A coffin's lid parts at the shoulder. This cross rail edges the head section there and must stay level with the other section.

Datum: the parting line and the coffin's centre line. The lid is 22 mm thick.

- The other section has a tongue at mid-thickness, 638 mm long and 8 mm thick, standing 8 mm out.
- Side rims close the rail's ends. Their inner faces are 333 mm out at the parting line and come in at 13° toward the head.
- At 82 mm from the line, a centre strip 89 mm wide meets the rail, and so do two slanted boards whose inner edges are 223 mm out.
- Between these lie 8 mm wooden panels that enter the rail by 11 mm.

Someone may sit on the lid, which brings 500 N to the rail's middle; the coffin's walls support it about 600 mm apart. 150 a year.

Sitting bends the rail by 500 N × 600 mm / 4 = 75 Nm. Pine 82 mm wide and 22 mm thick carries that at about 11 MPa, so the lid's own thickness is enough.

The parting edge has a routed groove for the tongue, 642 × 9 mm and 9 mm deep. That gives half a millimetre above and below, enough to slide together and still keep the sections level. It stops about 12 mm short of each end.

In the other edge are two stopped panel grooves, 8.4 mm wide and 14 mm deep. They end before the dowel holes, which sit 16 mm to each side of the centre line for the strip, and 251 and 281 mm out for the slanted boards. All holes are parallel, so the frame can be pushed together in one direction. The ends are sawn at 13° for the rims.

The part in FreeCAD (millimetres):

```python
"""Head shoulder rail. The foot section's rail has the tongue, the head section's the groove.

The edge with the panel grooves is at y = 0, and the parting line at y = 82.
"""

from math import radians, tan
import FreeCAD as App
import Part
from FreeCAD import Vector

ANGLE, RAIL, WIDE = 13, 82, 223  # head section
WIDTH = 660  # over the walls; with its handles in or out it enters a standard 762 (30 in) burial vault
PANEL_PLAY = 0.4
GROOVE = 14
DOWEL_D = 10
BORE = 21
MID_DOWELS = (-16, 16)  # from the middle of the centre strip
LID_DOWELS = (28, 58)  # from the inner edge of a slanted lid board
PLAY = 1
LID_T = 22
LID_PANEL_T = 8
STRIP_W = 89
OVERHANG = 3
SPLIT = 0.1  # from each section to the shoulder line: a hairline
TONGUE_L, TONGUE_T, TONGUE_OUT = 638, 8, 8  # on the foot section; it closes the joint and keeps both sections level
TONGUE_GROOVE = (TONGUE_L + 4 * PLAY, TONGUE_T + PLAY)
SIDES = (1, -1)


def outer(run):
    """From the centre line to the outside of the wall, at a distance from the shoulder."""
    return WIDTH / 2 - run * tan(radians(ANGLE))


def slot(x, y, overall, thick, depth):
    """Round-ended slot along x, centred on (x, y, 0) and running depth along y."""
    r = thick / 2
    a, b = x - overall / 2 + r, x + overall / 2 - r
    outline = [
        Part.LineSegment(Vector(a, y, -r), Vector(b, y, -r)),
        Part.Arc(Vector(b, y, -r), Vector(b + r, y, 0), Vector(b, y, r)),
        Part.LineSegment(Vector(b, y, r), Vector(a, y, r)),
        Part.Arc(Vector(a, y, r), Vector(a - r, y, 0), Vector(a, y, -r)),
    ]
    wire = Part.Wire([curve.toShape() for curve in outline])
    return Part.Face(wire).extrude(Vector(0, depth, 0))


# Edge with the panel grooves at y = 0
near, far, width = outer(RAIL) + OVERHANG, outer(SPLIT) + OVERHANG, RAIL - SPLIT
corners = [(-near, 0), (near, 0), (far, width), (-far, width), (-near, 0)]
profile = Part.makePolygon([Vector(x, y, -LID_T / 2) for x, y in corners])
board = Part.Face(profile).extrude(Vector(0, 0, LID_T))

# Middles and length of the two panel grooves
pitch = WIDE + STRIP_W / 2
length = WIDE - STRIP_W / 2 + 2 * GROOVE
slot_t = LID_PANEL_T + PANEL_PLAY
panel_grooves = [slot(s * pitch / 2, 0, length + slot_t, slot_t, GROOVE) for s in SIDES]

dowels = list(MID_DOWELS) + [s * (WIDE + x) for s in SIDES for x in LID_DOWELS]
bores = [Part.makeCylinder(DOWEL_D / 2, BORE, Vector(x, 0, 0), Vector(0, 1, 0)) for x in dowels]

tongue_groove = slot(0, width, *TONGUE_GROOVE, -(TONGUE_OUT + PLAY))

result = board.cut(panel_grooves + bores + [tongue_groove])
Part.show(result)
```
